This part carries the two hip-yaw servos and the waist servo of a 2.3 kg walking robot. Datum: its top face, midway between the yaw axes, x right, y forward. The yaw servos stand on it at x ±33, y 0. Each case is 32 wide, from y 11.5 to -38.5, with a crown 20 wide and 1.5 proud ending at y -33, and M2 threads at 13.5 outboard and inboard (y -16), 13.5 outboard (y -32) and 8 inboard (y -36). Their 22 mm horns point down, with faces 4.5 below the datum, and a 32 x 22.2 thrust ring bears under the part round each. The waist servo's 32 mm square tail comes down 2 mm below the datum at (0, -14). Its brackets need M2 threads at x ±11.5, the covers at x ±4, all at y 8 and -36. A leg's wires swing 48° each way, 20 in front of each yaw axis. One leg applies 0.8 N m. 25 a year.

The part must be flat underneath for the thrust rings, stiff between the hips, and thin, because it shares the 4.5 mm down to the horn's face with the ring. I take 2.5 mm 5052 sheet, laser-cut and anodised, which also holds eight M2 threads.

The plate is 99 x 50 mm, with a 32 mm lobe round each yaw axis so that the ring is backed in front too. Each horn passes a 23 mm hole. Notches at the ends of the swing clear the wires.

The servo crowns would hold the cases off the plate, so each gets a milled pocket 21.2 mm wide and 1.55 mm deep. That leaves 0.95 mm, and the underside stays flat for the ring.

The waist servo's opening is 32.6 mm square. It leaves strips of 8.2 and 9.2 mm behind and in front. Less a 2 mm thread in each, their section modulus is 13.4 × 2.5²/6 = 14 mm³. The whole 0.8 N m gives 57 MPa, against about 193 at yield.

The model, in OpenSCAD:

```openscad
// Pelvis plate. Lies under both yaw servos and carries the hips' bending moment round the tail of the waist servo. Its underside is unbroken over the thrust rings.
// z = 0 is the height of the waist axis: the top face, the brief's datum, lies at z = -36.5. x and y are the brief's

$fn = 96;
eps = 0.01;

THICK = 2.5;  // 5052 sheet, which is tapped
GAP = 0.3;  // on each side of the waist servo's tail
SLIP = 0.05;  // under each yaw servo's crown
M2 = 2.0;
M2_CLEAR = 2.4;
// half width and thickness; axis to each end
CASE = 16.0;
HEAD = 11.5;
TAIL = 38.5;
// raised middle of both faces
CROWN = 10.0;
CROWN_TOP = 17.5;
CROWN_END = 33.0;
ROW = 13.5;
PITCH = 8.0;
TAIL_HOLE = [8.0, 36.0];
HORN_D = 22.0;
HORN_WAY = HORN_D + 1;  // hole that each yaw servo's horn passes
CHEST_Y = -14.0;
YAW_X = 33.0;
YAW_DOWN = 20.5;
THRUST_D = 32.0;
YAW_LEAD_R = 19.6;
PELVIS_PLATE_TOP = -YAW_DOWN - CASE;
YAW_HOLES = [[ROW, -2 * PITCH], [ROW, -4 * PITCH], [-ROW, -2 * PITCH], [-TAIL_HOLE[0], -TAIL_HOLE[1]]];  // outward from each yaw axis
WAIST_FOOT = 22.0;
WAIST_SCREW_X = 11.5;
PELVIS_SCREW_X = 4.0;
CROWN_POCKET = [CROWN + 0.6, -CROWN_END - 0.6, HEAD - 0.5, 1.5];  // in the pelvis plate, under each yaw servo's crown: half width, from, to, corner
CROWN_DEPTH = CROWN_TOP - CASE + SLIP;
// the plate is notched at each end of the loom's swing
YAW_SWING = 48.0;
YAW_NOTCH = 7.0;
BOTH = [-1, 1];

// A rectangle with round corners.
module panel(u0, u1, v0, v1, r) {
    translate([u0 + r, v0 + r])
        offset(r = r)
            square([u1 - u0 - 2 * r, v1 - v0 - 2 * r]);
}

function polar(r, angle, at = [0, 0]) = at + r * [cos(angle), sin(angle)];

// Circles at spots of the plate.
module discs(spots, d) {
    for (p = spots)
        translate(p)
            circle(d = d);
}

YAW_SCREWS = [for (s = BOTH, p = YAW_HOLES) [s * (YAW_X + p[0]), p[1]]];
WAIST_SCREWS = [for (s = BOTH, end = BOTH) [s * WAIST_SCREW_X, CHEST_Y + end * WAIST_FOOT]];
PELVIS_SCREWS = [for (end = BOTH, s = BOTH) [s * PELVIS_SCREW_X, CHEST_Y + end * WAIST_FOOT]];

// The pelvis plate before its pockets are milled. A lobe in front of each horn backs the thrust ring.
module pelvis_blank() {
    way = CASE + GAP;
    yaw_axes = [for (s = BOTH) [s * YAW_X, 0]];
    translate([0, 0, PELVIS_PLATE_TOP - THICK])
        linear_extrude(THICK)
            difference() {
                union() {
                    panel(-YAW_X - CASE - 0.5, YAW_X + CASE + 0.5, -TAIL, HEAD, 2);
                    discs(yaw_axes, THRUST_D);
                }
                discs(yaw_axes, HORN_WAY);
                discs([for (p = yaw_axes, k = BOTH) polar(YAW_LEAD_R + 0.4, 90 + k * YAW_SWING, p)], YAW_NOTCH);
                panel(-way, way, CHEST_Y - way, CHEST_Y + way, 1.5);
                discs(YAW_SCREWS, M2_CLEAR);
                discs(concat(WAIST_SCREWS, PELVIS_SCREWS), M2);
            }
}

difference() {
    pelvis_blank();
    for (s = BOTH)
        translate([s * YAW_X, 0, PELVIS_PLATE_TOP - CROWN_DEPTH])
            linear_extrude(CROWN_DEPTH + eps)
                panel(-CROWN_POCKET[0], CROWN_POCKET[0], CROWN_POCKET[1], CROWN_POCKET[2], CROWN_POCKET[3]);
}
```
